Each motor needs a rating plate that stays readable for its whole life, because buyers check the ratings against the tender. It goes on the motor's side, on a painted aluminium flat that is 47 mm wide between its rounded edges and 208 mm long. Centre it on the flat's width, 112 mm behind the mounting face. The surface can reach 110 °C, and the motor is washed down with water jets and wiped with cleaner. It carries no load. The motor is 5,000 a year, with one plate on each.

No load and a flat surface mean that self-adhesive film will do, with no holes in a sealed motor. I choose PET, 0.2 mm thick, which stands 110 °C and wiping; the adhesive has to be picked for the same heat, and the ink for the heat and the cleaner, or the ratings are wiped off a sound film.

The label is 37 mm across the flat and 57 mm along it. That leaves 5 mm to the rounded edges on each side, so a label set on by hand a little askew still lies wholly on flat ground and no edge lifts. The corners are rounded to 1.5 mm, because a sharp corner is the first place where wiping peels a film. A steel-rule die cuts the outline in one stroke.

The part in build123d (millimetres):

```python
"""Motor label. The origin is the middle of its glued face, not the motor's mounting face; x runs across the motor's flat, y along it."""

import math
from build123d import *

LABEL_T = 0.2
LABEL_R = 1.5
MOTOR_LABEL = (37, 57)


def outline(plane, *points):
    """A closed outline through points (u, v) or (u, v, corner radius)."""
    area = sum(a[0] * b[1] - b[0] * a[1] for a, b in zip(points, points[1:] + points[:1]))
    with BuildSketch(plane) as sketch:
        Polygon(*[p[:2] for p in (points if area > 0 else points[::-1])], align=None)
        for radius in {p[2] for p in points if len(p) > 2 and p[2]}:
            corners = [p[:2] for p in points if p[2:] == (radius,)]
            fillet([v for v in sketch.vertices() if any(math.dist((v.X, v.Y), c) < 1e-4 for c in corners)], radius)
    return sketch.sketch


def panel(plane, u0, u1, v0, v1, radius=0):
    return outline(plane, (u0, v0, radius), (u1, v0, radius), (u1, v1, radius), (u0, v1, radius))


def plain_label(width, height):
    with BuildPart() as label:
        extrude(panel(Plane.XY, -width / 2, width / 2, -height / 2, height / 2, LABEL_R), amount=LABEL_T)
    return label.part


result = plain_label(*MOTOR_LABEL)
```
